The right side of a surveying instrument needs a cover against rain and dust (IP55), with a battery door in it. Measure x outward from the standing axis, y backward, z up from the tripod face. The yoke's side is at x 72.4, under 1.2 mm foam to be squeezed to 0.8, with M2.5 threads at (y, z) (-44.5, 279), (38, 290), (-50, 110) and (53, 109). Its front is rebated 1.5 mm beyond x 57, from z 101 to 288. The cover also hides the handle's leg, up to z 375, and closes the end of the console's housing behind the yoke, back to y 100 and down to z 47. That end is at x 72.9, and below z 72 it slopes in to x 68 at its foot. The door fills y -51 to 53.5, z 115 to 272; its latch button shows at the front, z 246 to 271. A battery tray hangs inside at x 78.1, from (-8, 277), (25, 277), (-14, 107.5) and (10, 106.5). Two end caps hang at x 78.0, from (-25, 281), (10, 282.5), (-32, 106) and (28, 102). Stay within x 100. 1,500 yearly.

A double-curved shell with a dozen fixing points, 1,500 times a year, is a moulding: PC-ABS, 2.5 mm thick, crowned out to x 91.

The rim ends at x 73.2, which leaves the foam its 0.8 mm. Behind the yoke that is 0.3 mm off the console's housing, and below z 72 the rim slopes in with it. At the four main screws, 4.8 mm spigots go on to x 72.4 and stand on the metal, so tightening can't crush the gasket. Their heads are sunk to x 87.5. A 1.5 mm rib presses the foam along the back, where the outer skin runs past the yoke.

Tray and caps screw into eight bosses, 5.8 mm across, that grow from the inside, so no screw shows for them. At the front a lip reaches round into the rebate. Its ends and the latch's opening lean by 3 degrees, because the halves of the mould shut on each other there. Outer edges are rounded by 4.5 mm.

The part in CadQuery (millimetres):

```python
"""Right cover."""

import math
import cadquery as cq

WALL = 2.5  # mouldings
SHUT_OFF = 3  # the lean of edges along which the halves of a mould shut on each other
SEAM = 0.3
GASKET_GAP = 0.8
SPIGOT_D = 4.8  # on screw bosses: it passes the gasket and stands on the metal
CLEAR = {2.5: 2.9}  # clearance holes
PILOT = {2.9: 2.3}  # for thread-forming screws
SIDE, FRONT = cq.Plane.named("YZ"), cq.Plane.named("XZ")
X = cq.Vector(1, 0, 0)
Z = cq.Vector(0, 0, 1)


def tan(angle):
    return math.tan(math.radians(angle))


def box_corners(u0, u1, v0, v1, radius=0):
    return [(u0, v0, radius), (u1, v0, radius), (u1, v1, radius), (u0, v1, radius)]


def both_sides(half):
    """Corners of a symmetric outline from its right half, which runs upward."""
    return half + [(-u, v, r) for u, v, r in reversed(half) if u]


def outline(corners, plane, height=0, inset=0):
    """A wire through corners (u, v, radius) that run anticlockwise, moved inward by inset."""
    points, turns = [cq.Vector(u, v, height) for u, v, _ in corners], []
    for k, point in enumerate(points):
        come = (point - points[k - 1]).normalized()
        go = (points[(k + 1) % len(points)] - point).normalized()
        bend = math.atan2(come.cross(go).z, come.dot(go))
        inward = Z.cross(come + go).normalized()
        corner = point + inward * (inset / math.cos(bend / 2))
        radius = corners[k][2] and max(corners[k][2] - math.copysign(1, bend) * inset, 0.3)
        reach = radius * abs(math.tan(bend / 2))
        crown = corner + inward * math.copysign(radius / math.cos(bend / 2) - radius, bend)
        turns.append((corner - come * reach, crown if radius else None, corner + go * reach))
    edges = []
    for (start, crown, end), following in zip(turns, turns[1:] + turns[:1]):
        if crown is not None:
            edges.append(cq.Edge.makeThreePointArc(*(plane.toWorldCoords(p) for p in (start, crown, end))))
        if (following[0] - end).Length > 1e-6:
            edges.append(cq.Edge.makeLine(plane.toWorldCoords(end), plane.toWorldCoords(following[0])))
    return cq.Wire.assembleEdges(edges)


def slab(corners, plane, start, end):
    """Extrudes an outline between two heights."""
    return cq.Workplane(obj=cq.Solid.extrudeLinear(outline(corners, plane, start), [], plane.zDir * (end - start)))


def tapered(plane, levels):
    """Lofts straight through levels (corners, height, inset)."""
    return cq.Workplane(obj=cq.Solid.makeLoft([outline(corners, plane, height, inset) for corners, height, inset in levels], True))


def drafted(corners, plane, start, end, angle):
    """Extrudes an outline that narrows by angle from start to end."""
    return tapered(plane, [(corners, start, 0), (corners, end, abs(end - start) * tan(angle))])


def pegs(steps, spots):
    """Solid rounds along X through steps of (diameter, height), at each spot (y, z)."""
    profile = [(steps[0][1], 0), *((h, d / 2) for d, h in steps), (steps[-1][1], 0)]
    return cq.Workplane(obj=cq.Compound.makeCompound([
        cq.Workplane("XY", origin=(0, y, z)).polyline(profile).close().revolve(360, (0, 0, 0), (1, 0, 0)).val()
        for y, z in spots
    ]))


def rounds(d, start, end, spots, angle=0):
    """Round bosses that narrow by angle from start to end."""
    return pegs([(d, start), (d - 2 * abs(end - start) * tan(angle), end)], spots)


def rim_edges(body, direction, least=0.8):
    """The edges round the faces that look along direction."""
    faces = [f for f in body.faces().vals() if f.normalAt().dot(direction) > least]
    edges = [e for f in faces for e in f.Edges()]
    return [e for e in edges if sum(e.isSame(other) for other in edges) == 1]


YOKE_X = 72.4  # side faces
RIM_X = YOKE_X + GASKET_GAP  # where covers and caps begin
FRONT_Y, BACK_Y, SKIRT_Y = -58.5, 50, 59.5
YOKE_STEP = [(SKIRT_Y, 128, 20), (54.8, 143, 20), (BACK_Y, 200, 100)]  # its back draws in along the edge of the battery door
WRAP_X, WRAP_Z = 57, (101, 288.3)  # the covers reach round the front
COVER_X = 91
PANEL_X = 88.5
COVER_EDGE = 4.5
COVER_CROWN = [(84.5, 40), (88, 70), (90.5, 96), (COVER_X, 108), (89.8, 126), (PANEL_X + 0.8, 150), (PANEL_X + 0.8, 195), (PANEL_X + 0.8, 240), (89.8, 262),
               (COVER_X, 280), (90.6, 298), (88.5, 335), (85.3, 385)]
CONSOLE_FOOT, CONSOLE_HEAD = (100.5, 52), (62, 150)
CHIN_FOOT, CHIN_HEAD = (86, 46.5), (50, 91)
BACK_LINE = [(*CONSOLE_FOOT, 6), (*CONSOLE_HEAD, 120), (55, 290, 600), (60, 374, 9)]
POST_FOOT, POST_HEAD = (21, 292), (37.5, 375.5)  # the handle leans back along this line
COVER_SCREWS = [(-44.5, 279), (38, 290), (-50, 110), (53, 109)]


def cover_side(lean=0):
    """The side cover's outline; lean sets its front edge back."""
    front = FRONT_Y - 1 + lean
    return [(front, WRAP_Z[0], 3.5), (*CHIN_HEAD, 9), (*CHIN_FOOT, 5), *BACK_LINE, (*POST_HEAD, 3.5), (*POST_FOOT, 9), (front + 8.7, WRAP_Z[1], 3.5), (front, 172, 1600)]


def rounder(corners, least):
    """The same corners, none tighter than least."""
    return [(u, v, max(r, least)) for u, v, r in corners]


def crown_body(depth=0):
    """All that lies deeper than depth under the right cover's outer face."""
    front, back = [
        cq.Workplane("XZ")
        .spline([(x - depth, z) for x, z in COVER_CROWN])
        .lineTo(40, COVER_CROWN[-1][1])
        .lineTo(40, COVER_CROWN[0][1])
        .close()
        .extrude(amount)
        for amount in (120, -120)
    ]
    return front.union(back)


def cover_body(inset=0):
    """The right cover as a solid; inset gives the room inside it."""
    least = COVER_EDGE + 1.2
    body = tapered(SIDE, [
        (rounder(cover_side(), least), WRAP_X - 2 - inset, inset),
        (rounder(cover_side(0.2), least), RIM_X + 1, inset + 0.3),
        (rounder(cover_side(3), least), COVER_X + 2, inset + 0.6),
    ]).intersect(crown_body(inset))
    return body.newObject(rim_edges(body, X)).fillet(COVER_EDGE - inset)


ARCH_SEAT_Y = 45
WRAP_DEPTH = 1.5


def yoke_step(depth):
    """The step in the yoke's back, so deep under its face."""
    return [(y - depth, z - 0.15 * depth, r) for y, z, r in YOKE_STEP]


DOOR_OPENING = [(-51, 115.2, 7), (53.5, 115.2, 8), (46.2, 200, 400), (42, 269.5, 10), (0, 271.7, 300), (-43.2, 271.3, 0.8), (-50, 172, 1200)]
DOOR_FRAME = [(u, v, 2.5) for u, v, _ in DOOR_OPENING[:2]] + DOOR_OPENING[2:]  # tighter corners, for the door's swing
COVER_SEAT_X = 87.5  # under its screws' heads
CAP_SCREWS = {True: [(-25, 281), (10, 282.5)], False: [(-32, 106), (28, 102)]}
TAB_T = 4.8
TRAY_X = 76.5
TRAY_EAR = 1.6
TRAY_SCREWS = [(-8, 277), (25, 277), (-14, 107.5), (10, 106.5)]
LATCH_X, LATCH_Z = 77, (246, 271)
TAIL_X = 68.5
WRAP_END = 1.3  # where the lip round the front leaves the cover's corners; from there its ends lean


def tail_line():
    """What lies between the two side covers, behind the yoke."""
    return both_sides([(TAIL_X - 1.2, 20, 0), (TAIL_X - 1.2, 40, 0), (RIM_X, 72, 0), (RIM_X, 400, 0)])


MID_WALL = cover_body(WALL / 2)  # ribs and bosses end in the middle of the wall


def inside_bosses(d, foot, spots):
    """Bosses that grow from the cover's inside down to foot."""
    return rounds(d, foot, 92, spots, -0.6).intersect(MID_WALL)


SEAL_LEDGE = [(-62, 95, 0), (-55.2, 95, 0), (-55.2, 172, 1500), (-46.4, 289.6, 0), (-62, 289.6, 0)]  # along the front wall
RIB_OUT, RIB_IN, RIB_TOP, RIB_ROOT = 1.5, 3, 315.2, 1  # the rib keeps to the middle of the yoke's back wall, and passes in front of the handle's seat
SEAL_RIB = [(SKIRT_Y - RIB_IN, 84, 0), (SKIRT_Y - RIB_OUT, 84, 0), *yoke_step(RIB_OUT), (BACK_Y - RIB_OUT, 290.5, 3), (ARCH_SEAT_Y - 2, 297.5, 3), (ARCH_SEAT_Y - 2, RIB_TOP, 2.5), (26, RIB_TOP, 0),
            (26, RIB_TOP - 1.5, 0), (ARCH_SEAT_Y - 3.5, RIB_TOP - 1.5, 1), (ARCH_SEAT_Y - 3.5, 297, 4.5), (BACK_Y - RIB_IN, 290, 1.5), *yoke_step(RIB_IN)[::-1]]


def under_cover():
    """What lies under the right cover's rim."""
    wrap = [(-70, 90, 0), (FRONT_Y + WRAP_DEPTH - SEAM, 90, 0), (FRONT_Y + WRAP_DEPTH - SEAM, 172, 1600), (-48.3 + WRAP_DEPTH - SEAM, 308, 0), (-70, 308, 0)]
    low, high, lean = WRAP_Z[0] + WRAP_END, WRAP_Z[1] - WRAP_END, (RIM_X + 1 - WRAP_X) * tan(SHUT_OFF)
    lip = tapered(SIDE, [(wrap, WRAP_X - 1, 0.3), (wrap, RIM_X + 0.1, 0.05)]).intersect(
        slab([(WRAP_X, low + lean, 5.6), (RIM_X + 1, low, 0), (RIM_X + 1, high, 0), (WRAP_X, high - lean, 5.6)], FRONT, 40, 70)
    )
    return slab(tail_line(), FRONT, 80, -120).cut(lip)


def seal_rib(corners):
    return drafted(corners, SIDE, RIM_X, 92, -0.6).intersect(MID_WALL)


def add_rooted(body, rib, radius):
    """Joins a rib to the body and fillets the edges where they meet."""
    old = cq.Compound.makeCompound(body.edges().vals() + rib.edges().vals())
    return (
        body.union(rib)
        .edges()
        .filter(lambda e: cq.Vertex.makeVertex(*e.positionAt(0.5).toTuple()).distance(old) > 1e-3)
        .fillet(radius)
    )


def cover_shell():
    """What both side covers share, as the right one."""
    piece = cover_body().cut(cover_body(WALL)).cut(under_cover())
    piece = add_rooted(piece, seal_rib(SEAL_RIB), RIB_ROOT)
    piece = (
        piece.union(seal_rib(SEAL_LEDGE))
        .union(inside_bosses(7.6, RIM_X, COVER_SCREWS))
        .union(rounds(SPIGOT_D, RIM_X, YOKE_X, COVER_SCREWS, 2))
        .cut(pegs([(CLEAR[2.5], 70), (CLEAR[2.5] + 0.3, COVER_SEAT_X), (5, COVER_SEAT_X), (5.2, 93)], COVER_SCREWS))
    )
    # Let the corner caps' tabs in under the cover's rim
    for upper, spots in CAP_SCREWS.items():
        for y, z in spots:
            notch = box_corners(y - 4.3, y + 4.3, *sorted((z, z + (13 if upper else -10))))
            piece = piece.cut(drafted(notch, SIDE, RIM_X + TAB_T + 0.1, 70, -SHUT_OFF))
    for spots in CAP_SCREWS.values():
        piece = piece.union(inside_bosses(5.8, RIM_X + TAB_T, spots))
        piece = piece.cut(rounds(PILOT[2.9] + 0.1, 74, 86.5, spots, 0.5))
    return piece


def latch_opening():
    return drafted(box_corners(-62, -41, LATCH_Z[0] - SEAM, LATCH_Z[1] + SEAM), SIDE, LATCH_X - SEAM, 93, -SHUT_OFF)


CATCH_AT = (-20, 263)

result = (
    cover_shell()
    .cut(slab(DOOR_FRAME, SIDE, 80, 95))
    .cut(latch_opening())
    .cut(slab(box_corners(-49.6, -41, CATCH_AT[1] - 6.5, CATCH_AT[1] + 6.5), SIDE, TRAY_X - SEAM, 80))
    .union(inside_bosses(5.8, TRAY_X + TRAY_EAR, TRAY_SCREWS))
    .cut(rounds(PILOT[2.9] + 0.1, 74, 86.5, TRAY_SCREWS, 0.5))
)
```
